The lever joins a breaker's plastic handle to its springs. Its pivot axis is the datum, with z up toward the handle and y toward ON.

- It rocks from 18° ON to 15° the other way, on two 3 mm studs that stand 1.6 mm out of frame plates. The plates' outer faces are 22.8 mm apart, and the case walls outside them 26.6 mm.
- A 3 mm cross pin at y -0.9, z 27.5 takes 186 N of spring pull toward the pivot.
- The handle has a socket centred at y 3.9 and running from z 34 to 49. It is 7.4 × 1.5 mm from z 46 up, and below that widens to 7.7 × 1.8 mm at its mouth. The handle must not pull off.
- At ON, the frame edges stop the lever at y 4.6, between z 24.5 and 29.9.

A user may push 100 N at z 53.5. We build 100,000 a year.

The springs always pull toward the pivot, so the legs need no closed bearing holes. Open forks, 3.1 mm wide, drop over the studs and the springs keep them seated.

Two legs and a bridge are folded from one 1.5 mm strip. The legs clear the frame plates by 0.1 mm and the case walls by 0.3 mm. The bridge spans z 25.8 to 31.2, where its face meets the frame edges at ON. From it rises a tongue 7.4 mm wide, with small barbs near the tip that bite into the handle's socket.

The tongue's root is the weak section: 100 N × 20 mm over a modulus of 2.8 mm³ is about 710 MPa. That rules out mild steel, so the lever is C45, stamped soft and then hardened, zinc plated and baked. The cross-pin holes are drilled in line after folding, so that the two legs agree.

The part in OpenSCAD (millimetres):

```openscad
// Handle lever. Its forks rock on the frame's studs, where the main springs hold them.

$fn = 96;

PLAY = 0.1;
LEVER_PIVOT = [157.5, 31];
ANCHOR = [156.6, 58.5];
SKIRT_R = 34;
PIN_D = 3;
FRAME_T = 1.2;
LEVER_T = 1.5;
FRAME_X = 10.2;
LEVER_X = FRAME_X + FRAME_T + PLAY;
TONGUE_W = 7.4;
TONGUE_L = 15;
TONGUE_Y = 3.9;
BRIDGE = [25.8, 31.2];

t = LEVER_T;
low = BRIDGE[0];
high = BRIDGE[1];
knuckle = TONGUE_Y - 2 * t;
shoulder = sqrt(pow(SKIRT_R, 2) - pow(TONGUE_Y + t / 2, 2));

function unit(v) = v / norm(v);

// Points of the arc of radius r that rounds corner b between a and c.
function rounded(a, b, c, r) =
    r == 0 ? [b] :
    let (
        u = unit(a - b),
        v = unit(c - b),
        h = acos(u * v) / 2,
        centre = b + unit(u + v) * r / sin(h),
        from = b + u * r / tan(h) - centre,
        start = atan2(from[1], from[0]),
        sweep = sign(u[1] * v[0] - u[0] * v[1]) * (180 - 2 * h),
        n = max(2, ceil($fn * abs(sweep) / 360))
    )
    [for (i = [0:n]) centre + r * [cos(start + sweep * i / n), sin(start + sweep * i / n)]];

function xy(c) = [c[0], c[1]];

function mirrored(half) = [for (i = [len(half) - 1:-1:0]) [-half[i][0], half[i][1], half[i][2]]];

// A blank through corners [u, v, radius].
module outline(corners) {
    n = len(corners);
    polygon([
        for (i = [0:n - 1])
            each rounded(xy(corners[(i + n - 1) % n]), xy(corners[i]), xy(corners[(i + 1) % n]), corners[i][2])
    ]);
}

// Strip bent back toward -y at both ends, with inside radius 1.5 t.
module bridge() {
    half = [
        [LEVER_X, TONGUE_Y - t / 2, 1.5 * t],
        [LEVER_X, knuckle - PLAY, 0],
        [LEVER_X + t, knuckle - PLAY, 0],
        [LEVER_X + t, TONGUE_Y + t / 2, 2.5 * t]
    ];
    translate([0, 0, low])
        linear_extrude(high - low)
            outline(concat(half, mirrored(half)));
}

module leg() {
    difference() {
        outline([
            [knuckle, high, 0],
            [-5.5, high, 3],
            [-5.5, 19, 9],
            [-4.2, -3.5, 1],
            [4.2, -3.5, 1],
            [4.2, 4, 5],
            [knuckle, low - 3, 3]
        ]);
        translate(ANCHOR - LEVER_PIVOT)
            circle(d = PIN_D + PLAY);
        hull()
            for (v = [-4, 0])
                translate([0, v])
                    circle(d = PIN_D + PLAY);
    }
}

module tongue() {
    barb = [for (b = [[0, 2.5, 0], [0.15, 2.5, 0], [-0.2, 0.5, 0.5]])
        [TONGUE_W / 2 + b[0], SKIRT_R + TONGUE_L - b[1], b[2]]];  // bites into the handle
    half = concat([
        [TONGUE_W / 2 + 1.2, low, 0],
        [TONGUE_W / 2 + 1.2, shoulder, 0.6],
        [TONGUE_W / 2, shoulder, 0]
    ], barb);
    translate([0, TONGUE_Y + t / 2, 0])
        rotate([90, 0, 0])
            linear_extrude(t)
                outline(concat(half, mirrored(half)));
}

union() {
    bridge();
    for (x = [LEVER_X, -LEVER_X - t])
        translate([x, 0, 0])
            rotate([90, 0, 90])
                linear_extrude(t)
                    leg();
    tongue();
}
```
